The lid closes the round rear cover of an outdoor actuator and is opened for inspection.

1. Datum: the ends of three posts, with M3 threads, on a 31 mm radius at 120°. The lid is held on these.
2. The cover is a loose tube, 82 mm inside and 85 outside. It ends 0.5 mm behind the datum, must not be clamped hard, and has a 0.5 mm chamfer in its mouth.
3. A standard O-ring, 79 × 1.5 mm, seals lid to tube.
4. A turning shaft ends 0.8 mm ahead of the datum. Screws and leads around it also stay ahead of the datum, within a radius of 37.5 mm.
5. Nothing may stand more than 6 mm behind the datum.
6. Rain and dust; 100 a year.

The lid has to seat on the posts, not on the tube. Its inner floor is therefore flat and lies on the datum, while the 85 mm flange starts 0.7 mm behind it. That leaves 0.2 mm between flange and tube.

A rim 81.9 mm across reaches 4.5 mm forward from the flange into the tube. Its groove is 79.7 mm across and 2.15 mm wide, so the 1.5 mm cord sits in 1.15 mm and is squeezed 23%. The rim is bored to 77.4 mm, clear of the screws and leads. Under the groove 1.15 mm of wall remains, enough for a rim that carries only the O-ring.

Three countersunk holes take sealing screws flush. The floor is 3.7 mm thick there, which leaves about 2 mm under each countersink. I turn the lid from a slice of 6061-T6 bar and drill it afterwards. It ends 3.7 mm behind the datum.

The part in build123d (millimetres):

```python
"""End lid. Its axis is z; z is the station, counted rearward from the actuator's mounting face. The datum, the ends of the posts, lies at z = 134.8."""

import math
from build123d import *

CLEAR = {2: 2.4, 2.5: 2.9, 3: 3.4, 4: 4.5, 6: 6.6}
LEAD_IN = 0.5
CORD_DEPTH = 1.15
CORD_WIDTH = 2.15


def polar(r, *angles, at=(0, 0)):
    return [(at[0] + r * math.cos(math.radians(a)), at[1] + r * math.sin(math.radians(a))) for a in angles]


def spaced(count, first=0):
    return [first + k * 360 / count for k in range(count)]


HALF = 42.5
BODY_END = 97.5
COVER_D, LID_SEAM, LID_END = 2 * HALF, 135.5, 138.5
COVER_ID = 82
RIM_ID = 77.4
RIM_L = 4.5
RIM_LAND = 1.2
RIM_D, RIM_GROOVE_D = COVER_ID - 0.1, COVER_ID - 2 * CORD_DEPTH
BRAKE_R = 31
REACTION_T = 1.8
ARMATURE_T = 3.8
AIR_GAP = 0.2
DISC_T = 2
LINING_T = 1
DISC_AT = BODY_END + REACTION_T + LINING_T
ARMATURE_AT = DISC_AT + DISC_T + LINING_T
MAGNET_AT = ARMATURE_AT + ARMATURE_T + AIR_GAP
MAGNET_L = 13
POSTS = polar(BRAKE_R, *spaced(3, 30))
MOUNT_AT = MAGNET_AT + MAGNET_L
MOUNT_T = 2.5
POST_H = 12
LID_FLOOR = MOUNT_AT + MOUNT_T + POST_H
SINK_D = 6.9  # for a head to ISO 10642 M3
LID_AT, LID_GROOVE = LID_SEAM - RIM_L, LID_SEAM - RIM_L + RIM_LAND
LID_OUTSIDE = [(RIM_D, LID_AT, LEAD_IN), (RIM_D, LID_GROOVE), (RIM_GROOVE_D, LID_GROOVE), (RIM_GROOVE_D, LID_GROOVE + CORD_WIDTH), (RIM_D, LID_GROOVE + CORD_WIDTH),
               (RIM_D, LID_SEAM), (COVER_D, LID_SEAM, 0.2), (COVER_D, LID_END, LEAD_IN)]
LID_BORE = [(RIM_ID, LID_AT), (RIM_ID, LID_FLOOR), (0, LID_FLOOR), (0, LID_END)]


def half_section(outside, bore=None):
    """The closed (radius, station) polygon of a turned piece, with its chamfers."""
    bore = bore or [(0, outside[0][1]), (0, outside[-1][1])]
    ring, points = [(p[0] / 2, *p[1:]) for p in [*outside, *bore[::-1]]], []
    for k, p in enumerate(ring):
        if len(p) == 2:
            points.append(p)
            continue
        for q in (ring[k - 1], ring[(k + 1) % len(ring)]):
            t = p[2] / math.dist(p[:2], q[:2])
            points.append((p[0] + (q[0] - p[0]) * t, p[1] + (q[1] - p[1]) * t))
    return [p for k, p in enumerate(points) if math.dist(p, points[k - 1]) > 1e-6]


def level(z):
    return Plane.XY.offset(z)


def outline(plane, corners):
    with BuildSketch(plane) as sketch:
        with BuildLine():
            Polyline(*[c[:2] for c in corners], close=True)
        make_face()
        for c in corners:
            if len(c) > 2 and c[2]:
                fillet(sketch.vertices().sort_by_distance((*c[:2], 0))[0], c[2])
    return sketch.sketch


def section(outside, bore=None):
    return outline(Plane.XZ, half_section(outside, bore))


with BuildPart() as lid:
    revolve(section(LID_OUTSIDE, LID_BORE), Axis.Z)
    with Locations(level(LID_END)), Locations(*POSTS):
        CounterSinkHole(CLEAR[3] / 2, SINK_D / 2, LID_END - LID_FLOOR, 90)

result = lid.part
```
